We need the belly-side half of a small transceiver housing, 500,000 a year. Millimetres; x rearward from the cage stop, z outward, belly at z 10.65, width 13.55.

- Main half: seam at z 8.1, in front rising from x -1.2 to z 10.05 at x -3.4 and level from there to x -5.2; rear hooks at x 34.5 to 36.2, underside falling rearward from z 9.8 to 9.4; screw pads at x -2.95, y ±4.8, top z 11.55, for M1.4 countersunk screws. Nothing above z 13.5.
- Latch rocker: hold its 0.9 axle (x -2.6, z 11.1) down; its tail, 3.6 wide, moves through the belly as far as x 3.8.
- Board: top z 8.4, up to 0.1 thicker; side notches x 15.95 to 17.45, outside y ±5. Plugging in pushes it forward with 18 N.
- Chip 5 x 5 at x 22, top z 9.25, cooled through a 0.75 pad squeezed to 0.55.
- Rubber gasket, top z 8.22, x 4.6 to 5.9, to be squeezed to 8.1.
- Label 22.6 x 10.9 x 0.1 at x 23.2, below the surface.
- Host connector needs the belly open from x 37.1.
- Shield strip 0.07 thick, flush, in a room x 0 to 9.95, anchored here by four tabs bent inward: two at x 8.75 to 9.75, y ±1.9, down to z 9.95; two at x 7 to 8.5, from y ±4.8 outward to ±5.7, down to z 10.17.

Heat, shielding and the many small seats point to a zinc die casting in two halves, nickel plated. Countersinks and pockets are cored, so nothing is machined.

Screws at both ends would cost two more drives, so the rear has two toes that hook under the main half. In front, bosses stand 1.5 mm above the belly to give the screws length. A bridge 0.6 mm thick between them traps the rocker's axle, and a window behind it lets the tail move.

The plate is 1.05 mm thick, 0.9 under the label's recess and 0.7 where a pocket sets the pad's gap.

Pointed lugs enter the board's notches with about 0.05 mm at each end and take the 18 N. Four posts stop 0.12 mm above a nominal board, which just clears the thickest one. A cross rib at seam level squeezes the gasket. Small pockets near the front take the tabs of a shield strip.

The part in CadQuery (millimetres):

```python
"""Cover."""

import cadquery as cq

WIDTH = 13.55
HEIGHT = 8.55
HALF = WIDTH / 2
BACK = 2.1  # z of the main half's outer face, opposite the belly
BELLY = BACK + HEIGHT
SEAM, EDGE_R, CORNER_R = 8.1, 0.4, 0.3
OPENING_X = 37.1
HOOK_X, HOOK_Z, TOE_X, TOE_TIP = 34.5, 9.8, 34.4, 36.2
TOE = [(TOE_X, SEAM), (TOE_TIP, SEAM + 0.25, 0.3), (TOE_TIP, HOOK_Z - 0.4, 0.2), (HOOK_X, HOOK_Z), (TOE_X, HOOK_Z)]
DECK = 8.9
CEILING = 9.6
WALL_X = 35.9
DRAFT, FINE_DRAFT = 2, 0.5
PLAY = 0.1
SHOULDER = -5.2
BRIDGE_X = (-3.2, -1.2)
NOSE_SEAM = 10.05
BOSS_TOP = 12.15
NOSE_HALF = 6.8
CHANNEL = 3.05
SEAM_CURVE = [(0, SEAM), (-1.2, SEAM, 1.5), (-3.4, NOSE_SEAM, 1.5), (SHOULDER, NOSE_SEAM)]
SCREWS = [(-2.95, 4.8), (-2.95, -4.8)]
HEAD_D, HEAD_RIM = 2, 0.15
SCREW_D = 1.4
PAD_X, PAD_HALF, PAD_TOP = (-4.45, -0.7), 6, BOSS_TOP - 0.6  # pads for the screws under the cover's bosses
CAN_X = (7, 9.6)
POCKET_X, POCKET_HALF = 4.6, 2.05
COLLAR_R = 0.4
WAIST_X = 9.95
WAIST = 0.1
SIDE_WAIST = 0.08
COLLAR_HALF, COLLAR_LOW, COLLAR_TOP = HALF - SIDE_WAIST, BACK + WAIST, BELLY - WAIST  # its inside
FLANGE_Y, FLANGE_STEP_X = (3.2, 2.7), 5
END_TAB_X = 8.75
END_TAB_DROP = 0.7
END_TAB_FLAT = 1.5
BELLY_LANCE = (7.75, 4.8)
LANCE_W = 1.5
LANCE_L = 0.9
LANCE_DEPTH, TAB_ROOM = 0.4, 0.1  # pockets under the tabs
BOARD_T = 1
BOARD_TOP = BELLY - 2.25
BOARD_Z, BOARD_SCATTER = BOARD_TOP - BOARD_T, 0.1  # a card is this much thicker at most
BOARD_HALF = 5.85
NOTCH_X, NOTCH_Y, ROUTER_R = (15.95, 17.45), 5, 0.5
LEDGES_X, LEDGE_Y = [(18.1, 19.9), (28, 29.3)], 5.2
BOARD_GAP = 0.25  # between its tracks and the rear wall, above and below
CHIP_X, CHIP, CHIP_H = 22, 5, 0.85
THERMAL_T, THERMAL_R, THERMAL_SQUEEZE = 0.75, 0.5, 0.2
LABEL_X = 23.2
RECESS, RECESS_R, RECESS_Z = (23, 11.4), 0.8, BELLY - 0.15


def outline(corners):
    """A sketch from corners (u, v), or (u, v, radius) where they are rounded."""
    sketch = cq.Sketch().polygon([c[:2] for c in [*corners, corners[0]]])
    for u, v, radius in (c for c in corners if len(c) == 3):
        sketch = sketch.reset().vertices(cq.NearestToPointSelector((u, v, 0))).fillet(radius)
    return sketch.reset()


def mirrored(side):
    """The corners of one side, and of the other on the way back."""
    return side + [(u, -v, *r) for u, v, *r in reversed(side)]


def block(xs, ys, zs):
    size = [abs(b - a) for a, b in (xs, ys, zs)]
    return cq.Workplane("XY", origin=(min(xs), min(ys), min(zs))).box(*size, centered=False)


def blocks(xs, ys, zs):
    """A block on either side of the centre line."""
    return block(xs, ys, zs).mirror("XZ", union=True)


def across(corners, half):
    """A side view, extruded to both sides."""
    return cq.Workplane("XZ").placeSketch(outline(corners)).extrude(half, both=True)


def plan(corners, start, end, taper=0):
    """A plan view, extruded from one level to another; it narrows on the way by its taper."""
    return cq.Workplane("XY", origin=(0, 0, start)).placeSketch(outline(corners)).extrude(end - start, taper=taper)


def oblong(xs, ys):
    return [(xs[0], ys[0]), (xs[1], ys[0]), (xs[1], ys[1]), (xs[0], ys[1])]


def make_waist():
    """The room round the shell in which the collar lies."""
    inside = block((0, WAIST_X), (-COLLAR_HALF, COLLAR_HALF), (COLLAR_LOW, COLLAR_TOP)).edges("|X").fillet(COLLAR_R)
    return block((0, WAIST_X), (-NOSE_HALF, NOSE_HALF), (0, BELLY)).cut(inside)


skirt, pad_end, over_card = PAD_HALF + PLAY, PAD_X[1] + PLAY, BOARD_TOP + BOARD_GAP

# Plate with its two toes, and a land between the collar's flanges
cover = block((0, TOE_X), (-HALF, HALF), (SEAM, BELLY)).edges("|X and >Z").fillet(EDGE_R)
cover = cover.union(across(TOE, HALF)).cut(make_waist())
step_x, step_y, tab_x = FLANGE_STEP_X - TAB_ROOM, FLANGE_Y[1] - TAB_ROOM, END_TAB_X - TAB_ROOM
land = [(pad_end, CHANNEL), (step_x, CHANNEL, 0.2), (step_x, step_y, 0.2), (tab_x, step_y, EDGE_R), (tab_x, END_TAB_FLAT),
        (WAIST_X, END_TAB_FLAT)]
cover = cover.union(plan(mirrored(land), DECK, BELLY))

# Screw bosses, and the bridge that holds the rocker's axle down
bosses = across([*SEAM_CURVE, (SHOULDER, BOSS_TOP), (0, BOSS_TOP)], NOSE_HALF).edges("|X and >Z").fillet(CORNER_R)
cover = cover.union(bosses)
cover = cover.cut(plan(oblong((PAD_X[0] - PLAY, pad_end), (-skirt, skirt)), SEAM, PAD_TOP, FINE_DRAFT))
for face, bridge, bottom in ((SHOULDER, BRIDGE_X[0], 0), (0, BRIDGE_X[1], BELLY)):
    outside = 2 * face - bridge
    notch = [(outside, PAD_HALF), (face, PAD_HALF), (face, CHANNEL, CORNER_R), (bridge, CHANNEL, CORNER_R / 2)]
    cover = cover.cut(plan(mirrored(notch), bottom, BOSS_TOP))
cover = (
    cover.faces(">Z")
    .workplane(origin=(0, 0, BOSS_TOP))
    .pushPoints(SCREWS)
    .cskHole(SCREW_D + 2 * PLAY, HEAD_D + 2 * HEAD_RIM, 90, depth=BOSS_TOP - PAD_TOP)
)

# Hollow underside, with a rib that squeezes the gasket and a seat that squeezes the thermal pad
for xs, top in (((PAD_X[1], POCKET_X + PLAY), DECK + PLAY), ((CAN_X[0] - 0.2, OPENING_X), DECK + PLAY), ((WAIST_X + 0.8, OPENING_X), CEILING)):
    cover = cover.cut(plan(oblong(xs, (-skirt, skirt)), SEAM, top, DRAFT))
seat = (
    cq.Workplane("XY", origin=(CHIP_X, 0, CEILING))
    .rect(CHIP + 0.6, CHIP + 0.6)
    .extrude(BOARD_TOP + CHIP_H + THERMAL_T - THERMAL_SQUEEZE - CEILING)
    .edges("|Z")
    .fillet(THERMAL_R)
)
cover = cover.cut(seat)

# Chamfered end between the main half's side walls, tied to the toes; its lip clears the card while the cover is tilted in
end = [(TOE_X, over_card), (TOE_TIP, over_card), (OPENING_X, over_card + 0.15), (OPENING_X, BELLY - 0.4), (OPENING_X - 0.8, BELLY),
       (TOE_X, BELLY)]
cover = cover.union(across(end, PAD_HALF))
cover = cover.union(across([(TOE_X, over_card), (TOE_TIP, over_card), *TOE[2:]], skirt))
cover = cover.cut(plan(oblong((TOE_X - 1, WALL_X), (-LEDGE_Y, LEDGE_Y)), over_card, CEILING, DRAFT))

# The thermal pad presses the board on its ledges; posts that just clear the thickest board keep it from lifting
for xs in LEDGES_X:
    post = plan(oblong(xs, (LEDGE_Y, skirt + 0.3)), CEILING, BOARD_TOP + BOARD_SCATTER + 0.02, DRAFT)
    cover = cover.union(post.mirror("XZ", union=True))

# Pointed lugs find the board's notches
a, b, tip, lug = NOTCH_X[0] + 0.03, NOTCH_X[1] - 0.03, NOTCH_Y + PLAY, BOARD_HALF + PLAY
lugs = plan([(a, lug), (a, tip, ROUTER_R), (b, tip, ROUTER_R), (b, lug)], CEILING, BOARD_Z, DRAFT / 2).mirror("XZ", union=True)
cover = cover.union(lugs).union(blocks((a + PLAY, b - PLAY), (BOARD_HALF, skirt), (SEAM + PLAY, CEILING)))
for x, s in ((a, 1), (b, -1)):
    cover = cover.cut(across([(x, BOARD_Z + 0.7), (x, BOARD_Z), (x + s * 0.35, BOARD_Z)], lug))

# Window for the rocker's tail, pockets for the collar's tabs, recess for the label
window = [(PAD_X[1] - 0.1, CHANNEL + 0.1), (PAD_X[1] + 0.9, POCKET_HALF, 0.8), (POCKET_X, POCKET_HALF, CORNER_R)]
cover = cover.cut(plan(mirrored(window), BELLY, DECK, DRAFT))
cover = cover.cut(blocks((tab_x, WAIST_X), (END_TAB_FLAT - PLAY, FLANGE_Y[1]), (BELLY - END_TAB_DROP - TAB_ROOM, BELLY)))
x, y = BELLY_LANCE
cover = cover.cut(blocks((x - LANCE_W / 2 - TAB_ROOM, x + LANCE_W / 2 + TAB_ROOM), (y - TAB_ROOM, y + LANCE_L + TAB_ROOM),
                         (COLLAR_TOP - LANCE_DEPTH, BELLY)))
recess = cq.Workplane("XY", origin=(LABEL_X, 0, RECESS_Z)).rect(*RECESS).extrude(BELLY - RECESS_Z).edges("|Z").fillet(RECESS_R)
cover = cover.cut(recess)

result = cover
```
